A light indoor airship stands on two splayed legs and a tail post. This part is the left leg's contact with the floor.

Measure from the floor point under the middle of the lower edge of the leg's end; x is forward.

- The leg comes down toward port at 30° below level. It is 12 mm wide along x and 3 mm thick, with a square end. The end's lower edge is 5 mm above the floor.
- The craft's centre of gravity lies about 20 mm ahead of the leg's centreline. The foot must bear on the floor ahead of it, or the craft nods over when its gas gives no lift.
- Landing load is 11 N upward.
- The floor is smooth and the foot may slide on touching down, so it needs no sharp edges in plan.
- Quantity is 10 a year. Keep it light.

Two shapes meet here: a flat sole that reaches forward, and a socket tilted at 30°. Printing in PA12 powder makes both in one piece, with no support to clean out of the socket.

The sole is 37 × 20 mm with round ends. It runs from 10 mm behind the leg's centreline to 27 mm ahead, about 7 mm past the centre of gravity. Its sides slope in to a 12 mm wide top at 6 mm height, which saves material where only the socket needs support.

The socket is 12.3 × 3.3 mm inside and grips 10 mm of the leg, with 0.3 mm of play for glue. Its walls are 1.2 mm. The leg's end stands on the closed floor of the socket, which takes 11 × sin 30° = 5.5 N along the leg. The walls take the 9.5 N across it, and the glue keeps the foot from falling off.

The part in FreeCAD (millimetres):

```python
"""Port foot."""

import math
import FreeCAD as App
import Part
from FreeCAD import Vector

PLY, SLOT = 3, 3.3
PLAY = SLOT - PLY
INSIDE = 48.5  # half the clear width inside the craft's body, whose side walls are PLY thick
OUTSIDE = INSIDE + PLY
LEG_SLOPE = 30
LEG_LENGTH = 112
LEG_TIP = 12
HIP_Z = 61
FOOT_D, FOOT_TOP_D, FOOT_H, FOOT_GRIP, FOOT_WALL = 20, 12, 6, 10, 1.2
TOE = 17  # between the centres of the round ends; with the front end's radius of 10 the sole reaches 27, past the centre of gravity, so that the craft stands without its gas


def sin(degrees):
    return math.sin(math.radians(degrees))


def cos(degrees):
    return math.cos(math.radians(degrees))


def slot_wire(height, width):
    r = width / 2
    a, b = Vector(0, -r, height), Vector(TOE, -r, height)
    c, d = Vector(TOE, r, height), Vector(0, r, height)
    return Part.Wire([
        Part.LineSegment(a, b).toShape(),
        Part.Arc(b, Vector(TOE + r, 0, height), c).toShape(),
        Part.LineSegment(c, d).toShape(),
        Part.Arc(d, Vector(-r, 0, height), a).toShape(),
    ])


HIP = Vector(OUTSIDE + PLAY, HIP_Z, 0)
DOWN_LEG = Vector(cos(LEG_SLOPE), -sin(LEG_SLOPE), 0)
ANKLE = HIP + DOWN_LEG * LEG_LENGTH

ankle = App.Placement(Vector(0, 0, ANKLE.y), App.Rotation(Vector(1, 0, 0), 90 - LEG_SLOPE))

foot = Part.makeLoft([slot_wire(0, FOOT_D), slot_wire(FOOT_H, FOOT_TOP_D)], True, True)

width, depth = LEG_TIP + PLAY + 2 * FOOT_WALL, SLOT + 2 * FOOT_WALL
grip = Part.makeBox(width, depth, FOOT_GRIP + FOOT_WALL,
                    Vector(-width / 2, PLY / 2 - depth / 2, -FOOT_WALL))
grip = grip.makeFillet(FOOT_WALL, [e for e in grip.Edges if e.BoundBox.ZLength > FOOT_GRIP])
foot = foot.fuse(grip.transformed(ankle.toMatrix())).removeSplitter()

leg = Part.makeBox(LEG_TIP + PLAY, SLOT, FOOT_D,
                   Vector(-(LEG_TIP + PLAY) / 2, PLY / 2 - SLOT / 2, 0))
foot = foot.cut(leg.transformed(ankle.toMatrix())).removeSplitter()

result = foot
Part.show(result)
```
